- Two jobs at the foot of a vertical 90,000 rpm pump shaft: clamp the ball bearing's inner ring, and lift oil to the bearing from a felt wick.
- Datum: the bearing's lower face. Depths run downward.
- Shaft end: M4 thread, from 1.1 to 6 deep.
- Bearing: the inner ring is 5 in the bore and 8.5 outside. The outer ring starts at 8.6 and must not be touched.
- Wick: two rows of felt tabs, from 10 deep down to a solid floor at 22, reach in to radius 2.6. Their top 3 mm should rub lightly. Elsewhere the felt's hole has radius 4.2.
- A fixed ring with a 12 mm hole surrounds the first 9 mm.
- It is tightened from below, before the wick is fitted.
- Low vacuum, mineral oil. Quantity: 1,500 a year.

No pump feeds this bearing, so the nut's own spin has to. On a cone that widens upward, oil is thrown outward and so creeps up. At radius 2.8 mm the push along the surface is 9,425² × 0.0028 × sin 6.5° = 28,000 m/s², far above gravity.

The cone grows from 4.8 to 8 mm across over 14 mm and has no step or flat that would throw the oil off early. Beside the top 3 mm of the tabs its radius is 2.5 to 2.9 mm, so the felt is pressed by less than 0.3 mm.

The 8 mm top face bears on the inner ring only. It ends 0.3 mm inside the outer ring's edge.

The M4 thread is 7.2 mm deep, so the shaft's end cannot bottom before the bearing is clamped. A hexagon 4 mm across flats sits at the very tip. Its corners reach radius 2.3 mm, 0.3 mm short of the tabs, so it cannot chew the felt.

It is turned from 303 stainless, which cuts cleanly at this size and doesn't rust.

The model, in build123d:

```python
"""Cone nut."""

from build123d import *

DOWN = (0, 0, -1)
G_EIGHTH = 9.73
PITCH = {2: 0.4, 3: 0.5, 4: 0.7, 5: 0.8, 6: 1, 8: 1.25, G_EIGHTH: 0.907, 10: 1.5, 16: 1.5, 24: 1.5}
TAPPED = {2: 3, 3: 5.5, 4: 10, 5: 13.5, 6: 14.5}  # depths of thread
NUT_OUTSIDE, NUT_HEX, NUT_THREAD = [(2.4, -17.5), (2.4, -14), (4, 0)], 4, 7.2


def half(points):
    """Half a section, (radius, height), to revolve."""
    return Face(Wire.make_polygon([(r, 0, z) for r, z in points]))


def rod(start, direction, d, length, mode=Mode.ADD):
    add(Solid.make_cylinder(d / 2, length, Plane(start, z_dir=direction)), mode=mode)


def drill(places, direction, d, depth):
    for place in places:
        rod(place, direction, d, depth, Mode.SUBTRACT)


def tap(places, direction, m, depth=None):
    depth = depth or TAPPED[m]
    drill(places, direction, m, depth)
    drill(places, direction, m - PITCH[m], depth + 2 * PITCH[m])


def hexagon(flats, z0, z1):
    with BuildSketch(Plane.XY.offset(z0)) as waste:
        Circle(flats)
        RegularPolygon(flats / 2, 6, major_radius=False, mode=Mode.SUBTRACT)
    extrude(waste.sketch, z1 - z0, mode=Mode.SUBTRACT)


with BuildPart() as nut:
    revolve(half([(0, NUT_OUTSIDE[0][1]), *NUT_OUTSIDE, (0, 0)]), Axis.Z)
    hexagon(NUT_HEX, NUT_OUTSIDE[0][1], NUT_OUTSIDE[1][1] - 0.5)
    tap([(0, 0, 0)], DOWN, 4, NUT_THREAD)

result = nut.part
```
